A drone's motor sits in a cast pod, clamped on the end of a 40 mm carbon tube; this part is the upper half of that clamp. Take x from the rotor's axis and z from the tube's. The tube ends at x = −56, and the pod's lower half supports it from there to −114. That half is flat at z = 0, with four M4 threads at x = −63 and −81, y = ±26.5. The pod's own wall starts at x = −51. From z = 18 up, the motor's spinning can, 108 mm across, overhangs it as far as x = −54.

The rotor lifts 180 N at x = 0, which levers this part's inner end, at x = −114, upward with about 175 N. It must grip without crushing the tube, outdoors and in spray. We need 1,800 a year.

At 1,800 a year, a half shell with lugs and holes is worth a die, so it is cast in A380 and the four screw holes come with the shot. They taper from 5 to 4.5 mm, enough to draw and still clear M4. A380 holds some copper and corrodes in spray, the faster against carbon, so the casting is painted all over, its bore too.

The shell covers the whole 58 mm of supported tube, with a 2.5 mm wall and a 40 mm bore. A longer grip means a smaller force: 180 × 56 / 58 = 174 N at the inner end. Levered about the outer pair of screws, that puts roughly 250 N on each inner one, well within what a tightened M4 holds.

It starts 1 mm above the pod's flat. The gap makes sure that the screws close on the tube and not on the other casting. Only their torque then limits the squeeze, so they are tightened to 1 N·m. That gives about 1.25 kN each, five times the load above, and 5 kN over 40 × 58 mm is 2.2 MPa on the tube: some 22 MPa round its 2 mm wall, which is little for carbon. The lugs are 7 mm thick, and joined into one pad on each side. The end toward the pod stops 4 mm short of its wall, but higher up only 1.4 mm short of the spinning can, so the shell must not grow that way.

The model, in FreeCAD:

```python
"""Mount cap."""

import math
import FreeCAD as App
import Part
from FreeCAD import Vector

TUBE_D = 40
POD_DRAFT = 1.5
CLAMP_FROM, TUBE_END, CLAMP_D, CLAMP_GAP = -114, -56, 45, 1
CLAMP_SCREWS = [(x, y) for x in (-63, -81) for y in (26.5, -26.5)]
CLAMP_LUG = 10
CAP_LUG_H = 7


def tan(degrees):
    return math.tan(math.radians(degrees))


def posts(points, z0, z1, d, draft):
    """Round posts or holes from z0 to z1, d across at z0; they narrow toward z1 by the draft."""
    end, high = d - 2 * (z1 - z0) * tan(draft), z1 - z0
    return [Part.makeCone(d / 2, end / 2, high, Vector(x, y, z0)) for x, y in points]


def rod(start, way, length, d):
    return Part.makeCylinder(d / 2, length, Vector(*start), Vector(*way))


def half_round(x0, x1, d, z, way, lean=POD_DRAFT):
    """Half a cylinder along x that stands on the plane z, above it or below; its ends lean in by the draft."""
    lean_in = d / 2 * tan(lean)
    top = way * d / 2 + way
    points = [(x0, z), (x1, z), (x1 - lean_in, top), (x0 + lean_in, top), (x0, z)]
    outline = Part.makePolygon([Vector(x, -d, h) for x, h in points])
    wedge = Part.Face(outline).extrude(Vector(0, 2 * d, 0))
    return rod((x1 + 1, 0, 0), (-1, 0, 0), x1 - x0 + 2, d).common(wedge)


def rounded_rectangle(x, z, width, height, radius):
    """A wire centred on (x, 0) at the height z."""
    dx, dy = width / 2 - radius, height / 2 - radius
    arcs = []
    for i, (sx, sy) in enumerate([(1, 1), (-1, 1), (-1, -1), (1, -1)]):
        circle = Part.Circle(Vector(x + sx * dx, sy * dy, z), Vector(0, 0, 1), radius)
        arcs.append(Part.ArcOfCircle(circle, i * math.pi / 2, (i + 1) * math.pi / 2))
    edges = []
    for arc, following in zip(arcs, arcs[1:] + arcs[:1]):
        edges.append(arc.toShape())
        edges.append(Part.LineSegment(arc.EndPoint, following.StartPoint).toShape())
    return Part.Wire(edges)


def clamp_lugs(z0, z1):
    xs = sorted({x for x, _ in CLAMP_SCREWS})
    middle = sum(xs) / 2
    width = xs[1] - xs[0] + CLAMP_LUG
    height = 2 * CLAMP_SCREWS[0][1] + CLAMP_LUG
    inset = (z1 - z0) * tan(POD_DRAFT)
    bottom = rounded_rectangle(middle, z0, width, height, CLAMP_LUG / 2)
    top = rounded_rectangle(middle, z1, width - 2 * inset, height - 2 * inset, CLAMP_LUG / 2 - inset)
    return Part.makeLoft([bottom, top], True, True)


cap = half_round(CLAMP_FROM, TUBE_END + 1, CLAMP_D, CLAMP_GAP, 1)
cap = cap.fuse(clamp_lugs(CLAMP_GAP, CLAMP_GAP + CAP_LUG_H)).removeSplitter()
cap = cap.cut(rod((TUBE_END + 2, 0, 0), (-1, 0, 0), TUBE_END - CLAMP_FROM + 3, TUBE_D))
cap = cap.cut(posts(CLAMP_SCREWS, CLAMP_GAP, CLAMP_GAP + CAP_LUG_H, 5, 2))

result = cap.removeSplitter()
Part.show(result)
```
